- Job: ballast low in the rear of a glass lifter, at least 70 kg, to stop it tipping about a front axle 1,470 mm ahead of the datum.
- Datum: floor under the steering axis; y forward, z up.
- It sits between two upright mast plates, 90 mm apart.
- Behind: a steering housing, 86 mm in diameter, at y = 0.
- Above and below, back to front: deck plates leave z = 450 to 615 as far as y = 245. From there a plate slopes down; its upper face runs from (255, 453) to (400, 153). A sill's top lies at z = 150, from y = 390 to 590.
- Ahead: a lift cylinder swings back to y = 572 at z = 440, and less far below that.
- Cables drop between the plates from y = 330 forward and run on above z = 445.
- M16 bolt tips stand 2 mm proud of both plates at (252, 538).
- Load: its own weight and site jolts. Closed in after assembly.
- 150 a year.

The space is narrow and oddly shaped, and only mass counts, so I fill it with one solid piece of S235. It is flame cut from 90 mm plate, which matches the gap, so both faces can be welded to the mast plates without packing.

The outline follows the neighbours. It stays 3 mm off the deck plates, and its foot stands on the sill at z = 150. Off the sloping plate it has 2.6 mm at the top but only 1.3 mm at the foot. A flame-cut edge this thick can stray by more than that, so it is ground back wherever it keeps the plate from seating. The tail stops at y = 50, 7 mm from the steering housing. The nose stops at y = 560, at least 12 mm short of the cylinder.

Above z = 440 the block ends at y = 320, which leaves the cables their way down and forward. One 20 mm hole at (252, 538), drilled because it is too narrow to flame cut through 90 mm, gives room to both bolt tips.

The area is about 109,300 mm². Times 90 mm and 7.85 g/cm³, that is 77 kg.

CAD program (CadQuery, mm):

```python
"""Keel weight. Counterweight between the mast plates, in the rear beam and the foot of the mast.

Drawn lying flat: X is the brief's y (forward), Y is its z (up), and Z runs across from the left mast plate's inner face.
"""

from math import dist
import cadquery as cq

SPINE_X = 60
SPINE_T = 15
DECK_T = 10
WRAP_T = 6
GAP_X = SPINE_X - SPINE_T
SILL_Z = 150
BEAM_Z = 440
DECK_Z = 625
SILL_Y = 390
HAUNCH = [(SILL_Y + 5, SILL_Z), (250, BEAM_Z + DECK_T)]
WEIGHT_BOLTS = [(252, 538), (-30, 538)]
KEEL_YS, KEEL_GAP = (50, 320, 560), 3  # its tail, its shoulder behind the cables and its nose

tail, shoulder, nose = KEEL_YS
shift = (WRAP_T + KEEL_GAP) * (HAUNCH[1][1] - HAUNCH[0][1]) / dist(*HAUNCH)
heel, knee = HAUNCH[0][0] + shift, HAUNCH[1][0] + shift
low, high = BEAM_Z + DECK_T + KEEL_GAP, DECK_Z - DECK_T - KEEL_GAP

# (x, y, corner radius)
corners = [(tail, low, 6), (knee, low, 6), (heel, SILL_Z, 6), (nose, SILL_Z, 6), (nose, BEAM_Z, 30), (shoulder, BEAM_Z, 10),
           (shoulder, high, 6), (tail, high, 6)]

weight = cq.Workplane("XY").polyline([(x, y) for x, y, r in corners]).close().extrude(2 * GAP_X)
for x, y, r in corners:
    weight = weight.edges(cq.selectors.NearestToPointSelector((x, y, GAP_X))).fillet(r)

bolts = cq.Workplane("XY").pushPoints(WEIGHT_BOLTS[:1]).circle(20 / 2).extrude(2 * GAP_X)

result = weight.cut(bolts)
```
